- Couples a prosthetic fingertip to the fixed finger base, so the tip bends as the knuckle does.
- Datum: base pin; x toward the tip pin, 34.0 mm away; z to the palm.
- Base pin: 2 mm, in a slit 1.8 mm wide. The link turns on it.
- Tip end: takes a pressed bronze bush, 3 mm outside diameter and 1.5 mm long, under a flange 4.2 mm across and 0.6 mm thick.
- A spring coil, 8 mm across, surrounds the middle axle. The axle lies at x 28.4, z −3.6 with the finger straight, then circles the tip pin at 6.65 mm radius.
- A bearing ring 5.2 mm across comes to x 6.6, z 3.9 with the finger closed.
- The eye of the clevis that drives the finger, 4.2 mm across and 6 mm wide, lies on the palm side. When a push from outside folds the finger, it slides as far as x 24.1, z 4.8 with the knuckle at 62°, and x 25.9, z 5.2 with the finger closed.
- Tension up to 300 N, with the finger closed hard on an object; knocks bring more.
- In an overload the clevis is to yield first, and this link to outlast it.
- Sweat.
- 1,000 a year.

The slit is 1.8 mm wide, so the link is a flat strip 1.5 mm thick with 0.15 mm free on each side. Its outline bends round its neighbours, which suits laser cutting. Both eyes are reamed in one jig, to 2.04 mm for the running pin and 3.0 mm for the bush.

The spring coil reaches across the line between the pins when the finger is straight. So the link arches over it toward the palm, with a hollow of 4.2 mm radius. A plain arch would be 4 mm deep, with its middle 2.7 mm off the line of pull. So tight a bend raises the bending stress at the hollow 1.3 times: 300 / 6 + 1.3 × 300 × 2.7 / 4 = 313 MPa.

Near the base pin the upper edge dips to about z 1, under the bearing ring. The tip eye has a radius of 2.5 mm, because the coil passes about 2.7 mm from its centre.

The clevis eye does not clear a plain arch. At the end of its slide it would overlap the palm side by 1.1 mm with the knuckle at 62°, and by 1.3 mm with the finger closed. So the upper edge has a hollow of 6 mm radius there, which stays 2.3 mm from the eye's centre all along its way and leaves 0.2 mm free. The weakest place is 2.4 mm deep and 1.7 mm off the line of pull: 300 / 3.6 + 1.2 × 300 × 1.7 / 1.44 = 508 MPa, about half of what full-hard spring steel 301 yields at.

That thins the very arch that is to outlast the clevis. With 301 yielding at 965 MPa, it begins to yield at 300 × 965 / 508 = 570 N, against 925 N for the plain arch, and may well bend before the clevis does. So before the hollow is settled, a closed finger with this link must be pulled at its tip until something yields. If that is the link, the slide of the clevis eye must be shortened instead, so that the arch can be 4 mm deep.

The model, in build123d:

```python
"""Short cross link, drawn flat: y here is the brief's z, toward the palm, and z is the thickness."""

import math
from build123d import *

SHORT = 33.5
BASE_PIN, TIP_PIN, TIP_OPEN = (5.4, -5.4), (4.5, 4.9), 3  # crossed four-bar: over the whole travel the middle joint turns 1.15 times as far as the knuckle
PIN_D = 2
PLAY = 0.04
LINK_T = 1.5
BUSH_D = 3
HERE = Location()
DOWN = Rot(180, 0, 0)
CUT = Mode.SUBTRACT


def turned(point, angle):
    c, s = math.cos(math.radians(angle)), math.sin(math.radians(angle))
    return point[0] * c - point[1] * s, point[0] * s + point[1] * c


def spot(place, *point):
    return tuple((place * Pos(*point)).position)


def way(place, *direction):
    return tuple(Vector(spot(place, *direction)) - place.position)


def belt(*circles):
    """The face inside a belt laid anticlockwise round circles (u, v, radius). A negative radius is a hollow, 0 a corner."""
    normals = [math.atan2(b[1] - a[1], b[0] - a[0]) - math.acos((a[2] - b[2]) / math.dist(a[:2], b[:2])) for a, b in zip(circles, circles[1:] + circles[:1])]
    on = lambda c, angle: Vector(c[0] + c[2] * math.cos(angle), c[1] + c[2] * math.sin(angle))
    edges = []
    for k, circle in enumerate(circles):
        start, end = normals[k - 1], normals[k]
        if circle[2]:
            sweep_angle = (end - start) % math.tau if circle[2] > 0 else -((start - end) % math.tau)
            edges.append(Edge.make_three_point_arc(on(circle, start), on(circle, start + sweep_angle / 2), on(circle, end)))
        edges.append(Edge.make_line(on(circle, end), on(circles[(k + 1) % len(circles)], end)))
    return Face(Wire(edges))


def outline(*corners, r=0):
    """A polygon through corners (u, v) or (u, v, radius); r rounds those that name no radius."""
    if sum(a[0] * b[1] - b[0] * a[1] for a, b in zip(corners, corners[1:] + corners[:1])) < 0:
        corners = corners[::-1]
    circles = []
    for k, corner in enumerate(corners):
        p = Vector(corner[:2])
        a, b = ((Vector(q[:2]) - p).normalized() for q in (corners[k - 1], corners[(k + 1) % len(corners)]))
        radius = corner[2] if len(corner) > 2 else r
        centre = p + (a + b) * (radius / abs(a.cross(b).Z)) if radius else p
        circles.append((centre.X, centre.Y, math.copysign(radius, b.cross(a).Z)))
    return belt(*circles)


def prism(sketch, axis, low, high, at=HERE, taper=0):
    """A sketch in (y, z), (x, z) or (x, y), extruded along x, y or z of the frame at."""
    plane, along = {"x": (Plane.YZ, Vector(1, 0, 0)), "y": (Plane.XZ, Vector(0, 1, 0)), "z": (Plane.XY, Vector(0, 0, 1))}[axis]
    face = Pos(along * low) * plane.location * sketch
    return at * extrude(face, abs(high - low), dir=along * math.copysign(1, high - low), taper=taper, mode=Mode.PRIVATE).solid()


def pad(sketch, axis, low, high, at=HERE, taper=0):
    add(prism(sketch, axis, low, high, at, taper))


def round_body(*profile, at=HERE):
    """A profile of (radius, z) revolved about z of the frame at."""
    return at * Solid.revolve(Plane.XZ.location * outline(*profile), 360, Axis.Z)


def rod(d, low, high, at=HERE):
    return at * Pos(0, 0, low) * Solid.make_cylinder(d / 2, high - low)


def hole(place, d, depth, **more):
    """A drilled hole along z of place. more: tap and tap_depth, ream, countersink, and angle 180 for a flat floor."""
    return dict(at=spot(place, 0, 0, 0), along=way(place, 0, 0, 1), d=d, depth=depth, **more)


def drill(holes):
    for h in holes:
        at, r, depth = Plane(h["at"], z_dir=h["along"]).location, h.get("ream", h["d"]) / 2, h["depth"]
        tip = 0 if h.get("angle") == 180 else 0.3 * h["d"]
        add(round_body((0, -0.01), (r, -0.01), (r, depth), (0, depth + tip), at=at), mode=CUT)
        if "tap" in h:
            add(rod(h["tap"], -0.01, h["tap_depth"], at), mode=CUT)
        if "countersink" in h:
            add(round_body((0, -0.01), (h["countersink"] / 2, -0.01), (0, h["countersink"] / 2), at=at), mode=CUT)


def cross_link_length(proximal):
    u, v = turned(TIP_PIN, TIP_OPEN)
    return round(math.dist((proximal + u, v), BASE_PIN), 1)


def cross_link_blank(proximal):
    """It dips to clear the knuckle bearing, and arches over the return spring before its far eye. A hollow in the arch's palm side clears the sliding clevis eye."""
    n = cross_link_length(proximal)
    return belt((0, 0, 2.4), (7.5, -9.45, -8), (n - 15.5, 10, 12), (n - 5.75, -3.5, -4.2), (n, 0, 2.5), (n - 4.3, 2.3, 2), (n - 9.8, 8.4, -6), (n - 18.5, 11.2, -10), (4.5, 5, -4))


def cross_link_holes(proximal):
    return [hole(Pos(x, 0, LINK_T) * DOWN, round(d - 0.2, 1), 3, ream=d) for x, d in ((0, PIN_D + PLAY), (cross_link_length(proximal), BUSH_D))]


proximal = SHORT

with BuildPart() as link:
    pad(cross_link_blank(proximal), "z", 0, LINK_T)
    drill(cross_link_holes(proximal))

result = link.part
```
